Each side of our pallet wrapper's nose needs ballast of at least 30 kg, to balance a mast at the rear. Datum: the steering axis at the deck's top; x runs rearward, y outward.

- Two M12 bolts come up through the 10 mm deck at (-28, 168) and (26, 280).
- A steering lever sweeps a 121 mm radius. A battery strap begins at x = 147.
- The cover's inside passes (90, 325), (54, 320), (0, 290), (-21, 267), (-43, 232), (-60, 190) and (-75, 134).
- A cable drops at (2, 235) through a grommet 25 mm across.
- On the left only, a spring bracket and a damper post stand on the ballast, 150 mm above the deck. Their M8 screws are at (90, 274), (65, 278) and (127, 263). The spring pulls with up to 1.3 kN, 51 mm above that face.

We build 300 machines a year, so 600 pieces.

The bracket and post need a face 150 mm above the deck, so the ballast is one solid block of that height. Mild steel plate 150 mm thick gives it in a single flame cut, with no stack to bolt together. The outline follows the cover and covers about 28,800 mm2: 28,800 x 150 x 7.85e-6 = 34 kg.

The inner face is at y = 134, 13 mm outside the lever's sweep, and the rear face at x = 142, 5 mm short of the strap. A 40 mm notch, open to the front and rounded at its root, lets the cable drop past the grommet.

The M12 holes are tapped 24 mm deep in both faces. Turned over, the same block therefore fits the other side, and one drawing serves all 600. The three M8 holes, 16 mm deep, are in one face only. It is the top on the left and lies unused on the deck on the right.

The model, in OpenSCAD:

```openscad
/*
Counterweight. The right-hand block. Upside down it is the left-hand one, whose three small holes take the spring's bracket and the damper's post.

The origin lies 582 mm behind the steering axis, level with the block's underside.
*/

$fn = 96;

WEIGHT_T = 150;
WEIGHT_BOLTS = [[-610, 168], [-556, 280]];
WEIGHT_RIM = [[-440, 134, 8], [-440, 315, 8], [-528, 315, 40], [-582, 283, 30], [-603, 255, 6], [-560, 255, 19], [-560, 215, 19], [-625, 215, 6], [-642, 170, 60], [-648, 134, 15]];
ANCHOR = [-505, -274];
ANCHOR_TURN = 9;
ANCHOR_BACK = 26;
ANCHOR_SCREWS = [for (x = [-13, 13]) [x, 24]];
DAMPER_ANCHOR = [-455, -263];
THREAD_PITCH = [[3, 0.5], [4, 0.7], [5, 0.8], [6, 1], [8, 1.25], [10, 1.5], [12, 1.75]];
eps = 0.01;

function xy(point) = [point.x, point.y];
function unit(v) = v / norm(v);

// The arc that rounds a corner between its two neighbours.
function rounded(before, here, after, r) =
    let (
        back = unit(before - here),
        ahead = unit(after - here),
        half = acos(back * ahead) / 2,
        centre = here + unit(back + ahead) * r / sin(half),
        start = here + back * r / tan(half) - centre,
        first = atan2(start.y, start.x),
        sweep = sign(cross(ahead, back)) * (180 - 2 * half),
        steps = ceil(abs(sweep) * $fn / 360)
    )
    [for (i = [0 : steps]) centre + r * [cos(first + sweep * i / steps), sin(first + sweep * i / steps)]];

// An area whose rim runs through (x, y, corner radius).
module outline(points) {
    n = len(points);
    polygon([
        for (k = [0 : n - 1])
            each rounded(xy(points[(k + n - 1) % n]), xy(points[k]), xy(points[(k + 1) % n]), points[k][2])
    ]);
}

function tap_drill_depth(size, depth) = depth + 3 * lookup(size, THREAD_PITCH);

// A tapped blind hole that goes down -z, with its drill's point.
module blind_threads(size, depth) {
    core = size - lookup(size, THREAD_PITCH);
    drilled = tap_drill_depth(size, depth);
    rotate_extrude()
        polygon([
            [0, eps], [size / 2, eps], [size / 2, -depth], [core / 2, -depth],
            [core / 2, -drilled], [0, -drilled - core / 2 / tan(59)]
        ]);
}

module both_ends(length) {
    translate([0, 0, length]) children();
    mirror([0, 0, 1]) children();
}

// on the left; y points along the spring's mean pull
module spring_bracket() {
    translate(ANCHOR) rotate(ANCHOR_TURN) translate([0, -ANCHOR_BACK]) children();
}

difference() {
    linear_extrude(WEIGHT_T) outline(WEIGHT_RIM);

    for (spot = WEIGHT_BOLTS)
        translate(spot) both_ends(WEIGHT_T) blind_threads(12, 24);

    rotate([180, 0, 0]) {
        spring_bracket()
            for (spot = ANCHOR_SCREWS)
                translate(spot) blind_threads(8, 16);
        translate(DAMPER_ANCHOR) blind_threads(8, 16);
    }
}
```
